- Closes the front of an oven's inner box round the door mouth and carries the short collar on which the door seal sits.
- All positions are from the mouth's centre.
- The collar measures 462 × 468 mm outside, with 25 mm corners, and is held here. It projects 14 mm toward the door.
- The box walls, 0.8 mm stainless, end in one flat plane. Their outer faces lie 282.8 mm left, 232.8 mm right, 250.8 mm down and 242.8 mm up. They meet this part all round, without gaps.
- On the right, insulation begins 241 mm from the centre.
- The shut door presses on the collar with up to about 240 N, spread round it.
- Up to 250 °C, water vapour, mild detergent. No paint may face the chamber.
- Needed: 1,000 a year.

Vapour and 250 °C without paint call for stainless steel 304. I match the walls' 0.8 mm, so both sides of each seam heat alike during TIG welding. The joint is passivated afterwards.

The part stays a flat laser-cut plate with no folds, because the walls already end in one plane. Cutting the mouth in a single piece also sets the collar square to the box. The opening follows the collar's outside exactly, 462 × 468 mm with 25 mm corners, for a close seam without filler.

Left, top and bottom edges are flush with the walls' outer faces. The right edge is not. There the mouth comes within 1.8 mm of the wall's outer face, and a strip that narrow would burn away under the torch. I carry the plate on to 240 mm from the centre, which leaves a 9 mm strip and a ledge outside the wall for the weld, 1 mm short of the insulation.

The part in FreeCAD (millimetres):

```python
"""Liner front. The mouth's centre is at x = 398, z = 358; y is 0 at the collar's door end and grows into the box."""

import FreeCAD as App
import Part
from FreeCAD import Vector

S = 0.8
MID_X, MID_Z = 398, 358
MOUTH_W, MOUTH_H, MOUTH_R, THROAT = 462, 468, 25, 14
LINER_L = 116
LINER_R = 630
LINER_LOW = 108
LINER_TOP = 600


def block(xs, ys, zs):
    return Part.makeBox(
        xs[1] - xs[0], ys[1] - ys[0], zs[1] - zs[0], Vector(xs[0], ys[0], zs[0])
    )


def mouth(ys):
    opening = block(
        (MID_X - MOUTH_W / 2, MID_X + MOUTH_W / 2),
        ys,
        (MID_Z - MOUTH_H / 2, MID_Z + MOUTH_H / 2),
    )
    corners = [
        e for e in opening.Edges if e.BoundBox.XLength < 1 and e.BoundBox.ZLength < 1
    ]
    return opening.makeFillet(MOUTH_R, corners)


plate = block((LINER_L - S, LINER_R + 8), (THROAT - S, THROAT), (LINER_LOW - S, LINER_TOP + S))
plate = plate.cut(mouth((THROAT - S - 1, THROAT + 1)))

result = plate
Part.show(result)
```
